A pump's nameplate, 62 mm along the shaft, 72 mm across and 18 g in mass, needs a support above the casing, facing outward at 41 degrees from vertical. Its back lies 120.5 mm from the shaft line, its middle is 22 mm up the slope from the radius that it faces along, and it begins 4 mm ahead of the back of the cover's flange. That flange is 228 mm across and 13.5 mm thick, and the support may share one of its 3/8-16 screws, 94 mm from the shaft and 18.5 degrees up from the same radius. The screw is tightened to 24 N m, can be 3.2 mm longer than its neighbours, and must go on clamping the pressure joint. Condensate drips on the unit; 3,000 are needed a year.

The plate weighs almost nothing, so the screw's clamp governs the design. At 24 N m it pulls with about 24 / (0.2 × 0.009525) = 12.6 kN. Under a head 14.3 mm across, round a 10.5 mm hole, that presses on 74 mm² with 170 MPa. S355 stays well below yield there, so the sheet doesn't flatten and slacken the pressure joint.

One laser-cut blank of 3.04 mm with a single bend makes both faces. The thickness matches the extra 3.2 mm of screw. A tab lies flat on the back of the flange, and friction under the one screw holds it at its angle.

The shelf passes 3.5 mm above the flange's rim and reaches 60 mm forward from the flange's back. At 56 mm wide it is smaller than the plate, which overhangs it by 8 mm on each side. The corners are rounded to 3 mm. Bare S355 would rust under the dripping condensate, so the bracket is painted with the pump once it is bolted on; that also keeps soft paint out of the clamped joint.

CAD program (build123d, mm):

```python
"""Nameplate bracket. Its origin is on the shaft line, on the back of the cover's flange; one casing screw holds it.

Z runs forward along the shaft, and Y along the radius that the plate faces, which leans 41 degrees from vertical on the pump.
"""

import math
from build123d import *

CLEAR_3_8 = 10.5
CASING_SCREW_R = 94
CASING_SCREW_START = 22.5
PLATE_LEAN = 41
BRACKET_SHEET, BRACKET_WIDE, BRACKET_MID, BRACKET_SHELF, BRACKET_LONG, BRACKET_TAB, BRACKET_CORNER = 3.04, 56, 22, 117.5, 60, 40, 3
BRACKET_SCREW_AT = 90 + CASING_SCREW_START


def polar(r, angle):
    return r * math.cos(math.radians(angle)), r * math.sin(math.radians(angle))


def outline(*corners, on=Plane.XZ):
    """A closed sketch through corners (u, v) or (u, v, radius); on XZ these are radius and station."""
    with BuildSketch(on) as sketch:
        Polygon(*[corner[:2] for corner in corners], align=None)
        for u, v, *radius in corners:
            if radius:
                fillet(sketch.vertices().sort_by_distance((u, v, 0))[0], radius[0])
    return sketch.sketch


BRACKET_HOLE_AT = polar(CASING_SCREW_R, BRACKET_SCREW_AT - PLATE_LEAN)

t, top, foot = BRACKET_SHEET, BRACKET_SHELF + BRACKET_SHEET, BRACKET_SHELF - BRACKET_TAB
with BuildPart() as bracket:
    extrude(outline((foot, 0), (BRACKET_SHELF, 0, t), (BRACKET_SHELF, BRACKET_LONG), (top, BRACKET_LONG), (top, -t, 2 * t), (foot, -t), on=Plane.YZ.offset(BRACKET_MID)),
            amount=BRACKET_WIDE / 2, both=True)
    fillet(bracket.edges().sort_by(SortBy.LENGTH)[:4], BRACKET_CORNER)
    with Locations(BRACKET_HOLE_AT):
        Hole(CLEAR_3_8 / 2)

result = bracket.part
```
